The rod of a log splitter's cylinder pushes with 116 kN over a stroke of 420 mm. Measured from its front end, it stands in a socket with a 33.5 mm bore, 37 mm deep, whose floor takes the thrust; an M10 bolt crosses the socket at 17 mm and only pulls the socket back. The piston, 54 mm long with a 24.05 mm bore, has its front face at 562 mm and is held by an M24 x 2 nut 24 mm high. An O-ring in the piston's bore, in a groove from 570 to 573.4 mm, seals on the rod. Between them the rod slides through a guide and seals made for a 35 mm rod; the tightest lip closes to 33.8 mm when free. It goes in through these front end first. Fully out, its tip is 531 mm ahead of the cylinder's pivots. Rain and sawdust reach it; 3,000 a year.

Buckling comes first. Taken as a pin-ended strut of 531 mm, a 35 mm rod has a slenderness of 61, too stocky for Euler's formula: its 540 kN would mean 560 MPa, far past yield. Johnson's formula, with the 305 MPa yield of normalised C45, gives about 250 kN, just over twice the thrust. It is C45 bar, turned, ground and hard-chromed, because the seals need a smooth face that bark and rain won't pit.

The front 38 mm are turned down to 33 mm. The edges of the 11 mm cross hole then pass the seals without touching their lips, and a 4 mm taper opens the lips gently to 35. The hole is also the weakest section under thrust: about 499 mm² remain, so 116 kN gives 232 MPa, under the 305 MPa of even normalised C45.

At the other end, a shoulder takes the piston's thrust directly. The 24 mm stud behind it is 81 mm long, enough for piston and nut with 3 mm over. Only its last 30 mm are threaded M24 x 2; the rest stays plain and smooth, because oil would leak along a thread under the O-ring.

The part in CadQuery (millimetres):

```python
"""Rod."""

import cadquery as cq

STOUT = 8
ROD_D = 35
STROKE = 420
HEAD_Y = 728
HEAD_L = 50
SPIGOT_L = 5
HEAD_STOP = 2
BARREL_Y, BARREL_L = HEAD_Y + HEAD_L, 545
CAP_L = 37
LEAD_L = 4
STUD_D = 24
PISTON_Y, CAP_Y = BARREL_Y + SPIGOT_L + HEAD_STOP + STROKE, BARREL_Y + BARREL_L - CAP_L
FACE_Y = 625
SOCKET_L = 37
CROSS_Y = 17
NOSE_D = 33
NOSE_L = SOCKET_L + 1
SOCKET_FLOOR = 10
BACK_Y = FACE_Y + STOUT
ROD_Y = BACK_Y + SOCKET_FLOOR
ROD_L, ROD_SHOULDER = CAP_Y - ROD_Y, PISTON_Y - ROD_Y
CLEAR = {4: 4.5, 6: 6.6, 8: 9, 10: 11, 12: 13.5}

rod = (
    cq.Workplane("XZ")
    .polyline([
        (0, 0),
        (NOSE_D / 2 - 1, 0),
        (NOSE_D / 2, 1),
        (NOSE_D / 2, NOSE_L),
        (ROD_D / 2, NOSE_L + LEAD_L),
        (ROD_D / 2, ROD_SHOULDER),
        (STUD_D / 2, ROD_SHOULDER),
        (STUD_D / 2, ROD_L - 1.5),
        (STUD_D / 2 - 1.5, ROD_L),
        (0, ROD_L),
    ])
    .close()
    .revolve(360, (0, 0), (0, 1))
)
cross_hole = (
    cq.Workplane("YZ", origin=(0, 0, CROSS_Y))
    .circle(CLEAR[10] / 2)
    .extrude(ROD_D, both=True)
)

result = rod.cut(cross_hole)
```
